- Closes the rinsing hatch of a dirty water tank in a floor cleaning robot. Staff should see the inside without opening it, and open it without tools.
- Datum: the middle of the hatch on the tank's roof; x left, y rear, z up.
- Hatch: 175 × 108 mm, corners R20.
- Two bosses at x ±109.5, y 0, with tops at z 4.4 and M5 threads for thumb screws.
- Foam gasket 6 mm thick, taped under the cover and pressed on the roof, from 5 to 11 mm outside the hatch's edge.
- The tank works at 20 kPa below the air outside.
- It lifts out through an opening from x −133 to 129 and y −78 to 66, with an R68 corner at the rear left. A lid closes above it: its underside lies at z 56, and its ribs reach down to z 50.
- Water, detergent, foam. 3,000 needed a year.

Vacuum does most of the sealing: over the gasket's inner edge, 185 × 118 mm, it pulls the cover down with about 425 N. The cover's main task is not to sag. I mould it in clear PC, which is tough and lets staff look in.

A 3 mm flange covers the gasket and runs out to an ear at each boss. The bosses stop it at z 4.4, so the 6 mm foam is squeezed by a good quarter however hard the screws are turned. The 6.5 mm holes leave play for M5.

Inside the flange the cover rises as a dome 20 mm high, whose upright walls stiffen the edge. Its 3 mm top spans about 100 mm; as a plate resting on its edges it sees roughly 0.55 × 0.02 × 100² / 3² = 12 MPa, low for dry PC. But the inner face takes it as tension while detergent wets it, and alkaline detergent cracks PC under load: the robot's manual must rule such detergents out. A thin grip, 80 mm long, stands 16 mm above the dome and ends at z 40, under the lid.

The model, in CadQuery:

```python
"""Hatch cover, drawn in the robot's coordinates: the brief's datum lies at (32.5, 58, 618)."""

import math
import cadquery as cq

WALL = 3
CORNER_R = 1.5
ROOT_R = 0.7
WASTE_TOP = 618
HATCH = (-55, 120, 4, 112)
HATCH_R = 20
HATCH_RIM = 11
HATCH_SEAT = WASTE_TOP + 4.4
CLEARANCE = {2.9: 3.4, 3: 3.4, 3.5: 4, 4: 4.5, 5: 5.5, 6: 6.6}
HATCH_X = (HATCH[0] + HATCH[1]) / 2
HATCH_Y = (HATCH[2] + HATCH[3]) / 2
HATCH_SCREWS = [(x, HATCH_Y) for x in (HATCH[0] - 22, HATCH[1] + 22)]


def wrap(circles):
    """What a taut band round the circles (u, v, radius) encloses, taken counterclockwise: an arc of three points on each."""
    ways = []
    for (u, v, r), (p, q, s) in zip(circles, circles[1:] + circles[:1]):
        ways.append(math.atan2(q - v, p - u) - math.acos((r - s) / math.hypot(p - u, q - v)))
    return [
        [(u + r * math.cos(t), v + r * math.sin(t)) for t in (a, a + (b - a) % math.tau / 2, b)]
        for (u, v, r), a, b in zip(circles, ways[-1:] + ways[:-1], ways)
    ]


def prism(w, h, r, start, end, grow, grown):
    """A rounded oblong about the hatch's centre, drafted from one offset to the other between two heights."""
    bottom, top = [
        cq.Sketch().rect(w + 2 * g, h + 2 * g).vertices().fillet(r + g) for g in (grow, grown)
    ]
    return (
        cq.Workplane("XY", origin=(HATCH_X, HATCH_Y, start))
        .placeSketch(bottom, top.moved(cq.Location(cq.Vector(0, 0, end - start))))
        .loft(ruled=True)
    )


low = HATCH_SEAT
width, depth = HATCH[1] - HATCH[0], HATCH[3] - HATCH[2]
x0, x1 = HATCH[0] + HATCH_R, HATCH[1] - HATCH_R
y0, y1 = HATCH[2] + HATCH_R, HATCH[3] - HATCH_R
a, b, c, d = [(x, y, HATCH_R + HATCH_RIM) for x, y in ((x0, y0), (x1, y0), (x1, y1), (x0, y1))]
right, left = [(x, y, 9) for x, y in HATCH_SCREWS]

# flange with its screw holes
band = wrap([a, b, left, c, d, right])
outline = cq.Workplane("XY", origin=(0, 0, low)).moveTo(*band[-1][2])
for start, middle, end in band:
    outline = outline.lineTo(*start).threePointArc(middle, end)
flange = (
    outline.close()
    .extrude(3)
    .faces(">Z")
    .workplane(origin=(0, 0, 0))
    .pushPoints(HATCH_SCREWS)
    .hole(CLEARANCE[5] + 1)
)

# raised lid
lid = (
    prism(width, depth, HATCH_R, low + 3, low + 20, 0.7, -1)
    .faces(">Z")
    .edges()
    .fillet(CORNER_R + WALL)
)
cover = (
    flange.union(lid)
    .edges(
        cq.selectors.BoxSelector(
            (HATCH[0] - 1, HATCH[2] - 1, low + 2.9), (HATCH[1] + 1, HATCH[3] + 1, low + 3.1)
        )
    )
    .fillet(CORNER_R)
)

# grip
cover = (
    cover.union(prism(80, 2.4, 1, low + 19, low + 36, 0.2, -0.1))
    .edges(
        cq.selectors.BoxSelector(
            (HATCH_X - 41, HATCH_Y - 2, low + 19.9), (HATCH_X + 41, HATCH_Y + 2, low + 20.1)
        )
    )
    .fillet(ROOT_R)
)

# hollow underside
hollow = (
    prism(width, depth, HATCH_R, low - 1, low + 17, -2, -3.8)
    .faces(">Z")
    .edges()
    .fillet(CORNER_R)
)

result = cover.cut(hollow)
```
